- Left side of a magnetic climbing crawler's hull, outdoors in spray; 200 a year.
- Datum (mm): x rearward from mid-length, z up from the steel.
- 2 mm floor and covers wrap its edge: flat at z 19, z 79 and x ±168, 45° chins from x ±155.3, where the floor's ends lap inside the covers and make 4 mm, 20° slopes from x ±134.6.
- Their M3 screws: floor x −135, −75, −44, 0, 75, 115; top x −86, −10, 66, 98; tail z 43, 62.5; nose z 62.5, one each in slope and chin, entering the wall at x −144.7 and −161.1.
- Drive axis x 142.9, z 37: a housing's 28 mm spigot outside clamps a 24 mm bearing ring 3 deep; a motor bracket's 28 mm spigot enters from inside. Four M4 bolts pass on a 25 square; two M3 screws at x ±17.5 from the axis. 620 N radial, 19 N m.
- Track frame: M4 screws at x ±75, z 36 and 54.
- Bulkhead behind the nose: M3 threads at x −163, z 36 and 49.5; 370 N forward.

Fifteen M3 screws enter this wall through its edge, so the edge sets the thickness. At 10 mm there are 3.5 mm of metal on either side of each thread. I mill it from 6061-T6 plate and anodise it against the weather.

Solid, it would be heavy, so pockets from the inside leave a 2 mm skin and run on between the edge threads. Full-thickness strips 14 mm wide stay at x ±75 for the track frame's M4 threads. These are 7 mm deep and blind, with 0.6 mm left beyond the drill's point, so no water follows the screws.

At the drive axis, 28 mm recesses from both faces, 3 and 3.5 mm deep, line up housing and motor bracket. The 3.5 mm web between them has a 21 mm hole, so the 24 mm bearing ring has a shoulder to be clamped against. The bulkhead's two screws are countersunk, flush with the outside.

The part in CadQuery (millimetres):

```python
"""Left wall."""

import cadquery as cq
from math import cos, radians, sin, sqrt, tan

NOSE, TAIL = ENDS = (-1, 1)
CLEAR = {2.5: 2.9, 3: 3.4, 4: 4.5, 5: 5.5}  # clearance holes
SINK = {3: 6.8, 4: 9.0, 5: 11.2}  # countersinks for ISO 10642
PITCH = {2.5: 0.45, 3: 0.5, 4: 0.7, 5: 0.8}
LEAD_IN = 0.4
BELT_PITCH, BELT_TEETH, PULLEY_TEETH = 9.525, 80, 20
BELT_R = 30
BELT_BACK = 2.5
WHEELBASE = (BELT_TEETH - PULLEY_TEETH) / 2 * BELT_PITCH
AXLE_X = WHEELBASE / 2
PAD_T = 4.5
AXLE_Z = BELT_R + BELT_BACK + PAD_T
POCKET_R = 4.5
RIB_X = 75
MOUNTS, MOUNT_THREAD = [(end * RIB_X, z) for end in ENDS for z in (36, 54)], 7
SHEET, BEND_R = 2, 2
HULL_X, HULL_Y, BELLY, HULL_TOP = 170, 85, 17, 81
CREASE_X, SLOPE, CHIN = 135, 20, 11
BROW_Z = HULL_TOP - (HULL_X - CREASE_X) * tan(radians(SLOPE))
WALL_T, WALL_SKIN, EDGE_THREAD = 10, 2, 7
WALL_Y, SCREW_Y = HULL_Y - WALL_T, HULL_Y - WALL_T / 2
WALL_POCKETS = [(-155, -82, 30, 65), (-68, 68, 30, 68), (82, 121, 30, 68)]
WALL_BAYS = [(-130, -91, 23, 75), (-68, -49, 23, 75), (-39, -15, 23, 75), (5, 61, 23, 75)]  # the pockets run on between the threads in the wall's edges
FLOOR_SCREW_X = (-135, -75, -44, 0, 75, 115)
SLOPE_SCREW, FACE_SCREW_Z, CHIN_SCREW = 11, 62.5, 7
TAIL_SCREW_Z = 43
BULKHEAD_T = 10
BULKHEAD_SCREW_Z = (36, 49.5)
DECK_SCREW_X = (-86, -10, 66, 98)
BEARING_Y = 82
HOUSING_SCREWS = [(-17.5, 0), (17.5, 0)]
PILOT_D = 28
WALL_BORE = 21
WALL_RECESS = 3.5
BOLT_SQUARE = 25


def seat(x, z, out, depth=SHEET):
    """A place in the wall's edge, this deep under the hull's outside at x and z; its z points out of the face."""
    return cq.Plane((x, -SCREW_Y, z), (0, 1, 0), out).location * cq.Location((0, 0, -depth))


def across(y):
    """The upright plane at y; a sketch on it is drawn in x and z, and grows toward -y."""
    return cq.Workplane("XZ", origin=(0, y, 0))


c, s = cos(radians(SLOPE)), sin(radians(SLOPE))
chin_run = CHIN_SCREW / sqrt(2)
WALL_THREADS = (
    [seat(x, BELLY, (0, 0, -1)) for x in FLOOR_SCREW_X]
    + [seat(-CREASE_X - SLOPE_SCREW * c, HULL_TOP - SLOPE_SCREW * s, (-s, 0, c))]
    + [seat(-HULL_X, FACE_SCREW_Z, (-1, 0, 0))]
    + [seat(HULL_X, z, (1, 0, 0)) for z in (TAIL_SCREW_Z, FACE_SCREW_Z)]
    + [seat(CHIN - HULL_X - chin_run, BELLY + chin_run, (-1, 0, -1), 2 * SHEET)]
    + [seat(x, HULL_TOP, (0, 0, 1)) for x in DECK_SCREW_X]
)


def turned(profile):
    """A body of revolution about z, from points (diameter, z)."""
    return (
        cq.Workplane("XZ")
        .polyline([(d / 2, z) for d, z in profile])
        .close()
        .revolve(360, (0, 0, 0), (0, 1, 0))
        .val()
    )


def drill_depth(size, thread):
    return thread + 2 * PITCH[size]


def tapped(size, thread):
    """A blind tapped hole below z = 0: the thread, the core hole beyond it and the drill's point."""
    core, depth = size - PITCH[size], drill_depth(size, thread)
    return turned([(0, 0), (size, 0), (size, -thread), (core, -thread), (core, -depth), (0, -depth - 0.3 * core)])


def countersunk(size, depth):
    """A countersunk clearance hole below z = 0."""
    cone = (SINK[size] - CLEAR[size]) / 2
    return turned([(0, 0), (SINK[size], 0), (CLEAR[size], -cone), (CLEAR[size], -depth), (0, -depth)])


def on_face(tool, points):
    """Copies of a tool at points (x, z) on the wall's outside."""
    return across(-HULL_Y).pushPoints(points).eachpoint(lambda loc: tool.moved(loc), True)


end_x = HULL_X - SHEET
chin = (HULL_X - CHIN - 2 * SHEET * sqrt(2) + SHEET, BELLY + SHEET)
half = [
    chin,
    (end_x, chin[1] + end_x - chin[0]),
    (end_x, BROW_Z - SHEET * tan(radians((90 - SLOPE) / 2))),
    (CREASE_X - SHEET * tan(radians(SLOPE / 2)), HULL_TOP - SHEET),
]
wall = (
    across(-WALL_Y)
    .polyline(half + [(-x, z) for x, z in half[::-1]])
    .close()
    .extrude(WALL_T)
    .edges("|Y")
    .fillet(BEND_R)
)

for x0, x1, z0, z1 in WALL_POCKETS + WALL_BAYS:
    pocket = (
        across(-WALL_Y)
        .center((x0 + x1) / 2, (z0 + z1) / 2)
        .rect(x1 - x0, z1 - z0)
        .extrude(WALL_T - WALL_SKIN)
        .edges("|Y")
        .fillet(POCKET_R)
    )
    wall = wall.cut(pocket)

outer, inner = HULL_Y - BEARING_Y, WALL_RECESS
bore = turned([(0, 0), (PILOT_D + 2 * LEAD_IN, 0), (PILOT_D, -LEAD_IN), (PILOT_D, -outer), (WALL_BORE, -outer), (WALL_BORE, inner - WALL_T),
               (PILOT_D, inner - WALL_T), (PILOT_D, LEAD_IN - WALL_T), (PILOT_D + 2 * LEAD_IN, -WALL_T), (0, -WALL_T)])
bolts = (
    across(-HULL_Y)
    .center(AXLE_X, AXLE_Z)
    .rarray(BOLT_SQUARE, BOLT_SQUARE, 2, 2)
    .circle(CLEAR[4] / 2)
    .extrude(-WALL_T)
)
edge_thread = tapped(3, EDGE_THREAD)
wall = (
    wall.cut(on_face(bore, [(AXLE_X, AXLE_Z)]))
    .cut(bolts)
    .cut(on_face(edge_thread, [(AXLE_X + x, AXLE_Z + z) for x, z in HOUSING_SCREWS]))
    .cut(on_face(tapped(4, MOUNT_THREAD), MOUNTS))
    .cut(on_face(countersunk(3, WALL_T), [(SHEET + BULKHEAD_T / 2 - HULL_X, z) for z in BULKHEAD_SCREW_Z]))
    .cut(cq.Workplane("XY").newObject([edge_thread.moved(place) for place in WALL_THREADS]))
)

result = wall
```
